This part carries the bent neck of a robot's welding torch ahead of its shock sensor. From the sensor's flat front face as datum, a union nut with a 28.4 mm inside room pulls the part against that face, with the nut's shoulder at 10 mm and a 22.2 mm opening ahead of it. An insulating sleeve of 22 mm bore follows from 18 to 59 mm. From 59 to 71 mm a slit collar with a 22 mm bore grips the part, and just beyond it the neck. The neck is a straight 16 mm tube here and runs through into the sensor. The sensor trips at 18 N m. No current flows in the part, but the torch is hot. 300 a year are needed.

The part is a flanged tube: the nut holds one end, the collar the other, and the neck runs through. Free-cutting brass C360 turns fast, and neither rust nor torch heat harms it.

The flange is 27 mm across and 10 mm thick, which fits the nut's 28.4 mm room and puts its front face on the nut's shoulder. Ahead of it the tube is 21.96 mm outside, a sliding fit for both insulating sleeve and collar. It ends at 70.5 mm, half a millimetre short of the collar's step, so that the collar grips its outside and never bottoms on its end.

The 16.1 mm bore lets the neck slide in and still guides it over the whole length. That leaves a wall of 2.9 mm. If the tube took the full 18 N m alone, it would see 18,000 / 739 mm³ = about 24 MPa.

CAD program (build123d, mm):

```python
"""Torch body. z runs forward along the torch; the sensor's front face, from which the brief measures, lies at z = 262."""

from build123d import *

LEAD_IN = 0.5
SLIP = 0.04  # comes off a spigot that slides into an H7 seat


def chamfered(steps):
    """The (r, z) corners of a turned section from its steps (diameter, z) or (diameter, z, chamfer)."""
    points, out = [Vector(s[0] / 2, s[1]) for s in steps], []
    for k, p in enumerate(points):
        ends = [p + (q - p).normalized() * steps[k][2] for q in (points[k - 1], points[(k + 1) % len(points)])] if len(steps[k]) > 2 else [p]
        out += [(e.X, e.Y) for e in ends]
    return out


def section(steps):
    return Plane.XZ * Face(Wire.make_polygon(chamfered(steps)))


SENSOR_FRONT = 262
COLLAR_STEP = 333
TORCH_BODY = [(16.1, SENSOR_FRONT), (27, SENSOR_FRONT, LEAD_IN), (27, 272), (22 - SLIP, 272), (22 - SLIP, COLLAR_STEP - 0.5, LEAD_IN), (16.1, COLLAR_STEP - 0.5)]

with BuildPart() as body:
    revolve(section(TORCH_BODY), Axis.Z)

result = body.part
```
